Please design the back and sides of a robot's lower mast. A flat plate of the same sheet will be welded in to close the front, and a flange to the bottom end, which is the datum for heights.

An upper sleeve, 153 x 48 mm inside, slides over the mast, with a gap of 1.5 mm all round that is packed only behind the clamp screws. It is clamped by two rows of three M4 screws, 50 mm apart, that pass through the mast's wall into nuts inside. One row is on the rear's centre line, the other on the right side, 12 mm ahead of the middle. At its lowest the sleeve's lowest screws are at 570 mm. It must rise by 190 mm and stop by itself at both ends. Blocks inside the sleeve start at 890 mm when it is down.

A scanner on top gets a 100 N push, 1.44 m up, and should hardly move. Cables run inside; hands touch the outside. 300 a year.

Sleeve and packing fix the outside at 150 x 45 mm; wall, length and slots are left to choose.

Folding a laser-cut blank of 1.5 mm DC01 gives the two slots in the flat, and the open front lets the plate be welded in afterwards. Closed, the tube has about 231,000 mm⁴ in its weak direction. A 100 N push gives 14 MPa at the foot and moves the scanner by some 2 mm through the mast's own bending.

Each slot is 4.5 mm wide and 294 mm long: 100 mm between the outer screws, 190 mm of travel and one screw's 4 mm. It runs from 568 to 862 mm, so the end screws meet the slot's ends and stop the sleeve.

The channel is 886 mm long, which leaves 24 mm of whole wall above the slots and 4 mm under the sleeve's blocks. The edges are brushed before bending, so hands and cables meet no burr, and the welded mast is powder-coated.

The model, in FreeCAD:

```python
"""Mast channel."""

import FreeCAD as App
import Part
from FreeCAD import Vector

DECK = 370
SKIN = 1.2
SHEET_BREAK, SQUARE_HOLE = 0.25, 10  # large blanks that a hand meets are brushed on both faces before they are bent; holes under 10 stay square for nuts and studs
MAST_Y, MAST_W, MAST_D, MAST_T = 325, 150, 45, 1.5
MAST_TOP = 1262
MAST_TRAVEL = 190
FLANGE_T = 6
MAST_Z = DECK + FLANGE_T
SHIM = 1.5
SLEEVE_W, SLEEVE_D = MAST_W + 2 * (SHIM + SKIN), MAST_D + 2 * (SHIM + SKIN)
CLAMP_Z, CLAMP_PITCH, CLAMP_SIDE_Y = 996, 50, 12
CLEAR = {3: 3.4, 4: 4.5, 5: 5.5, 6: 6.6, 8: 9}
AFT = Vector(0, -1, 0)
RIGHT = Vector(1, 0, 0)

CLAMPS = [
    (Vector(0, MAST_Y - SLEEVE_D / 2, CLAMP_Z), AFT),
    (Vector(SLEEVE_W / 2, MAST_Y + CLAMP_SIDE_Y, CLAMP_Z), RIGHT),
]


def window(point, way, h, w, reach=4):
    """An upright slot, h high and w wide overall, that reaches both ways through the sheet at that point."""
    middle = point - way * reach
    side = way.cross(Vector(0, 0, 1)) * (w / 2)
    up = Vector(0, 0, (h - w) / 2)
    tip = Vector(0, 0, h / 2)
    a, b = middle + up + side, middle + up - side
    c, d = middle - up - side, middle - up + side
    outline = Part.Wire([
        Part.Arc(a, middle + tip, b).toShape(),
        Part.LineSegment(b, c).toShape(),
        Part.Arc(c, middle - tip, d).toShape(),
        Part.LineSegment(d, a).toShape(),
    ])
    return Part.Face(outline).extrude(way * (2 * reach))


def rounded_block(w, d, y, r, height):
    """A block from y on, with its two upright edges at y rounded."""
    block = Part.makeBox(w, d, height, Vector(-w / 2, y, 0))
    corners = [e for e in block.Edges
               if abs(e.CenterOfMass.z - height / 2) < 0.01 and abs(e.CenterOfMass.y - y) < 0.01]
    return block.makeFillet(r, corners)


def break_edges(piece, t, least=SQUARE_HOLE):
    """Breaks the cut edges of a sheet t thick on both faces, but for round holes of less than that diameter."""
    cuts = [face for face in piece.Faces if 2 * face.Area < t * sum(edge.Length for edge in face.Edges)]
    rims = [edge for face in cuts for edge in face.Edges if abs(edge.Length - t) > 0.01]
    return piece.makeChamfer(
        SHEET_BREAK, [edge for edge in rims if len(edge.Vertexes) > 1 or 2 * edge.Curve.Radius >= least])


def mast_channel(w, d, t, height):
    """The back and sides of a mast section, about the mast's axis."""
    outside = rounded_block(w, d, -d / 2, 2 * t, height)
    inside = rounded_block(w - 2 * t, d, -d / 2 + t, t, height)
    return outside.cut(inside)


brushed = True

mast = mast_channel(MAST_W, MAST_D, MAST_T, MAST_TOP - MAST_Z)
for point, way in CLAMPS:  # the slots' ends stop the sleeve
    place = point + Vector(0, -MAST_Y, MAST_TRAVEL / 2 - MAST_Z)
    mast = mast.cut(window(place, way, 2 * CLAMP_PITCH + MAST_TRAVEL + 4, CLEAR[4], 5))
if brushed:
    mast = break_edges(mast, MAST_T)

result = mast
Part.show(result)
```
